- Body of a hand-operated angle valve for vacuum or vent gas, mounted in an oven's control panel.
- Datum: panel's front face, on the valve's axis. The panel is 1.2 mm thick with a 30.5 mm hole. A 2 mm washer and an 8 mm high M30 × 1.5 nut clamp the body from the front.
- Front: takes a bonnet threaded M20 × 1.5, whose shoulder sits 13 mm in front, sealed by an O-ring 20 × 2.
- Inside: a pressed-in soft seat ring, 14 mm wide and 3.5 mm high, its front face 31.5 mm behind the datum. It has an 8 mm bore.
- Lines: R 3/8 male fittings entering 10 mm, one on the axis 57 mm behind the datum, one sideways, 21 mm behind it.
- Vacuum to 0.1 bar gauge; 1.5 N·m on the stem; solvent vapour.
- 1,000 a year.

Nearly every feature lies on one axis, so the body is turned from stainless 304 bar. Bonnet thread, O-ring recess and seat pocket are cut in one chucking, because the stem's cone must meet the seat centrally.

The 45 mm body forms a shoulder 5 to 7 mm wide behind the panel. Its 30 mm neck stands out 13 mm, which covers washer and nut together at 10 mm.

The O-ring recess is 1.5 mm deep, so a 2 mm cord is squeezed by a quarter when the bonnet's shoulder lands metal to metal.

A 16 mm chamber in front of the seat joins the side port. That port enters through a flat milled 20 mm from the axis, where the thread starts square. The rear pipe thread is 13 mm deep and the side one at least 12, for fittings that enter 10. Behind the seat pocket nearly 3 mm of metal remains before the rear port's drilling, pierced only by the 8 mm bore.

The part in CadQuery (millimetres):

```python
"""Valve body. Angle valve: the chamber's line comes in behind the seat, the port's line at the side."""

import math
import cadquery as cq

SKIN = 1.2
VALVE_D, VALVE_L, VALVE_NECK, VALVE_NECK_H, VALVE_FLAT, VALVE_SIDE = 45, 57, 30, 13, 20, -21
VALVE_ROOM = 16
SEAT_D = 8
VALVE_PITCH = 1.5
SEAT_RING_D = 14
SEAT_RING_Z = (-35, -31.5)
BONNET_THREAD = 20
BODY_TAPPED = (9, -6)
BODY_DRILLED = -9
SEAL_SEAT_D = 25.2
SEAL_SEAT_H = 1.5
PIPE_D = 16.66
PIPE_DRILL, PIPE_TAPPED, PIPE_DRILLED = 15.25, 13, 17
LEAD_IN, DRILL_POINT = 0.3, math.tan(math.radians(90 - 118 / 2))


def pipe_socket(mouth, way, bore):
    """Profile of an Rp 3/8 socket, from its mouth in to the bore behind it."""
    r, core = PIPE_D / 2, PIPE_DRILL / 2
    steps = [(r + LEAD_IN, 0), (r, LEAD_IN), (r, PIPE_TAPPED), (core, PIPE_TAPPED)]
    steps += [(core, PIPE_DRILLED), (bore / 2, PIPE_DRILLED + (core - bore / 2) * DRILL_POINT)]
    return [(r, mouth + way * depth) for r, depth in steps]


r, neck, seal, bonnet = VALVE_D / 2, VALVE_NECK / 2, SEAL_SEAT_D / 2, BONNET_THREAD / 2
core, room, floor = bonnet - VALVE_PITCH / 2, VALVE_ROOM / 2, VALVE_NECK_H - SEAL_SEAT_H

profile = [
    (r - 1, -VALVE_L), (r, 1 - VALVE_L), (r, -SKIN - 0.5), (r - 0.5, -SKIN),
    (neck, -SKIN), (neck, VALVE_NECK_H - 1), (neck - 1, VALVE_NECK_H),
    (seal, VALVE_NECK_H), (seal, floor), (bonnet + 0.15, floor),
    (bonnet + 0.15, BODY_TAPPED[0] + 0.15), (bonnet, BODY_TAPPED[0]), (bonnet, BODY_TAPPED[1]),
    (core, BODY_TAPPED[1]), (core, BODY_DRILLED),
    (room, BODY_DRILLED - (core - room) * DRILL_POINT), (room, SEAT_RING_Z[1]),
    (SEAT_RING_D / 2, SEAT_RING_Z[1]), (SEAT_RING_D / 2, SEAT_RING_Z[0]), (SEAT_D / 2, SEAT_RING_Z[0]),
    *pipe_socket(-VALVE_L, 1, SEAT_D)[::-1],
]
body = cq.Workplane("XZ").polyline(profile).close().revolve(360, (0, 0, 0), (0, 1, 0))

flat = (
    cq.Workplane("XY")
    .box(r - VALVE_FLAT, VALVE_D, VALVE_L - SKIN, centered=(False, True, False))
    .translate((VALVE_FLAT, 0, -VALVE_L))
)

result = (
    body.cut(flat)
    .copyWorkplane(cq.Workplane("YZ", origin=(VALVE_FLAT, 0, 0)))
    # Rp 3/8
    .pushPoints([(0, VALVE_SIDE)])
    .circle(PIPE_DRILL / 2)
    .cutBlind(-VALVE_FLAT)
    .pushPoints([(0, VALVE_SIDE)])
    .cskHole(PIPE_D, PIPE_D + 2 * LEAD_IN, 90, PIPE_TAPPED)
)
```
